This is the middle section of a 40 mm square servo motor, clamped between two end shields 36.5 mm apart. Datum: the motor's axis and the front shield's face.

The front shield's spigot is 36.47 mm across, the rear one's 36.97 mm; both reach in 2.7 mm and carry O-rings. A steel stator, 37.03 mm across, lies from 3.5 to 33.5 mm. It goes in with the housing warm and is bonded with resin. It passes on 0.96 N m at peak and 32 W of heat, and must be concentric with the spigots, as the rotor has only 0.3 mm of air.

On a 46 mm circle, two M4 mounting screws with 7 mm heads need access along one diagonal, and two M2.5 tie screws run through on the other. The outside gets splashed. We build 20,000 motors a year.

The section is the same from end to end, so it's extruded in 6063, which also carries the heat well, then sawn and bored.

The outside is 40 mm square. Two corners are cut back to a 3.6 mm radius round the mounting screws, which clears their 7 mm heads. The other two hold 3 mm ports for the tie screws, extruded so that nobody drills them.

The raw bore is 36 mm. One chucking turns it to 36.5 mm in front and 37 H7 behind, so the spigots' seats and the stator's are concentric. The 0.25 mm step, 3.5 mm in, stops the stator. Both ends have 0.3 mm lead-ins for the O-rings.

The wall is 1.5 mm at the flats but 0.9 mm at the cut-back corners. That thin wall is why the stator's fit must stay light, at most 0.03 mm, and why the resin has to carry the torque when hot.

The part in build123d (millimetres):

```python
"""Stator housing. z runs to the rear from the motor's mounting face; the front shield's face that the housing meets, the brief's datum, lies at z = 7.5."""

from math import cos, radians
from build123d import *

FLANGE = 40
CORNER_R = 2.5
BOLT_CIRCLE = 46
RELIEF_R = 3.6
CORNER = BOLT_CIRCLE / 2 * cos(radians(45))
TIES = [(-CORNER, CORNER), (CORNER, -CORNER)]  # tie screws
TIE_PORT_D = 3
HOUSING_START = 7.5
HOUSING_END = 44
LEAD_IN = 0.3
FRONT_BORE = 36.5
STATOR_BORE = 37
EXTRUDED_BORE = 36
STACK_Z = 11
CUT = Mode.SUBTRACT


def outline(points, plane=Plane.XY):
    """A closed sketch through corners (x, y) or (x, y, radius)."""
    corners = [Vector(p[:2]) for p in points]
    if sum(a.cross(b).Z for a, b in zip(corners, corners[1:] + corners[:1])) < 0:
        corners.reverse()
    with BuildSketch(plane) as sketch:
        Polygon(*corners, align=None)
        for x, y, radius in (p for p in points if len(p) == 3):
            fillet(sketch.vertices().sort_by_distance((x, y, 0))[0], radius)
    return sketch.sketch


def turned(points, mode=Mode.ADD):
    """A profile of (radius, z) corners, revolved about z."""
    revolve(outline(points, Plane.XZ), Axis.Z, mode=mode)


def motor_corners():
    """The square of the body, relieved behind the two mounting holes."""
    near, far = CORNER - RELIEF_R, FLANGE / 2
    half = [(far, -far, CORNER_R), (far, near, 0.8), (near, near, RELIEF_R), (near, far, 0.8)]
    return half + [(-x, -y, r) for x, y, r in half]


def motor_outline(plane=Plane.XY):
    return outline(motor_corners(), plane)


def housing_section():
    with BuildSketch() as section:
        add(motor_outline())
        Circle(EXTRUDED_BORE / 2, mode=CUT)
        with Locations(*TIES):
            Circle(TIE_PORT_D / 2, mode=CUT)
    return section.sketch


small, large = FRONT_BORE / 2, STATOR_BORE / 2
with BuildPart() as housing:
    extrude(Pos(0, 0, HOUSING_START) * housing_section(), HOUSING_END - HOUSING_START)
    turned([(0, HOUSING_START), (small + LEAD_IN, HOUSING_START), (small, HOUSING_START + LEAD_IN), (small, STACK_Z), (large, STACK_Z),
            (large, HOUSING_END - LEAD_IN), (large + LEAD_IN, HOUSING_END), (0, HOUSING_END)], CUT)

result = housing.part
```
